This panel closes the back of a welding robot's base and carries every supply connection. 300 a year.

- Datum: panel centre, x across, y up.
- It seats on a cast box with a rear face of about 248 x 133 mm and an opening of 194 x 96 mm. M4 threads lie at x ±104, y ±32.
- Two bulkhead connectors, upright: each needs a 35 x 62 mm cut-out and four M4 screws on 32 x 83 mm. Their open levers take 57 x 116 mm.
- One insulated welding socket: 30 mm spigot with a flat 13.5 mm from its centre, 42 mm shells on both sides.
- One M12 gas coupling with a 22 mm collar.
- One M6 earth screw, which must make bare metal contact.
- Plugs are pulled by hand. Dust and spatter around.

The panel is flat and full of holes, so I laser cut it from 4 mm S235 and tap it afterwards. Steel of 4 mm gives the M4 connector screws a full diameter of thread, with no loose nuts behind.

The outline is 224 x 120 mm, which covers the opening and stays on the box's face. The connectors stand at x = 0 and x = 68. Their open levers are 57 mm wide, so 11 mm stays free between them.

The left side takes the rest: the welding socket at (-68, 20), the gas coupling at (-52, -26) and the earth thread at (-84, -30). The socket's hole is 30.4 mm with a flat at 13.7 mm, so the socket can't turn when its plug is twisted. The gas hole is 12.5 mm.

Four 4.5 mm holes take the panel's own screws. It is powder coated, except at the earth point and in the eight M4 connector threads, which are plugged for it: powder on their flanks would jam the screws.

CAD program (FreeCAD, mm):

```python
"""Connector plate."""

import FreeCAD as App
import Part
from FreeCAD import Vector

CLEAR = {3: 3.4, 4: 4.5, 5: 5.5, 6: 6.6, 8: 9, 10: 11, 12: 13.5}


def corners(w, h):
    return [(-w / 2, -h / 2), (w / 2, -h / 2), (w / 2, h / 2), (-w / 2, h / 2)]


PLATE = (224, 120)
PLATE_T = 4
# Bolts: spots, thread
PLATE_BOLTS = (corners(208, 64), 4)
HAN_CUT = (62, 35)
HAN_HOLES = (83, 32)
HAN_X = (68, 0)
HAN_BOLTS = ([(x + u, v) for x in HAN_X for u, v in corners(*HAN_HOLES[::-1])], 4)
WELD_SPOT, GAS_SPOT = (-68, 20), (-52, -26)
GAS_THREAD = 12
SHELL_SPIGOT = 30
SHELL_FLAT = 13.5
EARTH_BOLT = ([(-84, -30)], 6)  # the floor's earth lug goes under its head, the arm's under its nut


def rounded(w, h, r):
    box = Part.makeBox(w, h, PLATE_T, Vector(-w / 2, -h / 2, 0))
    return box.makeFillet(r, [e for e in box.Edges if e.BoundBox.ZLength > PLATE_T / 2])


def flatted(d, flat):
    outline = Part.makeCylinder(d / 2, PLATE_T)
    return outline.cut(Part.makeBox(d, d, PLATE_T, Vector(flat, -d / 2, 0)))


def drill(spots, d):
    return [Part.makeCylinder(d / 2, PLATE_T, Vector(x, y, 0)) for x, y in spots]


def make_connector_plate():
    plate = rounded(*PLATE, 6)
    cuts = [rounded(*HAN_CUT[::-1], 2).translated(Vector(x, 0, 0)) for x in HAN_X]
    spots, m = PLATE_BOLTS
    cuts += drill(spots, CLEAR[m])
    cuts += drill([GAS_SPOT], GAS_THREAD + 0.5)
    cuts.append(flatted(SHELL_SPIGOT + 0.4, SHELL_FLAT + 0.2).translated(Vector(*WELD_SPOT, 0)))
    for spots, m in (HAN_BOLTS, EARTH_BOLT):
        cuts += drill(spots, m)
    return plate.cut(cuts)


result = make_connector_plate()
Part.show(result)
```
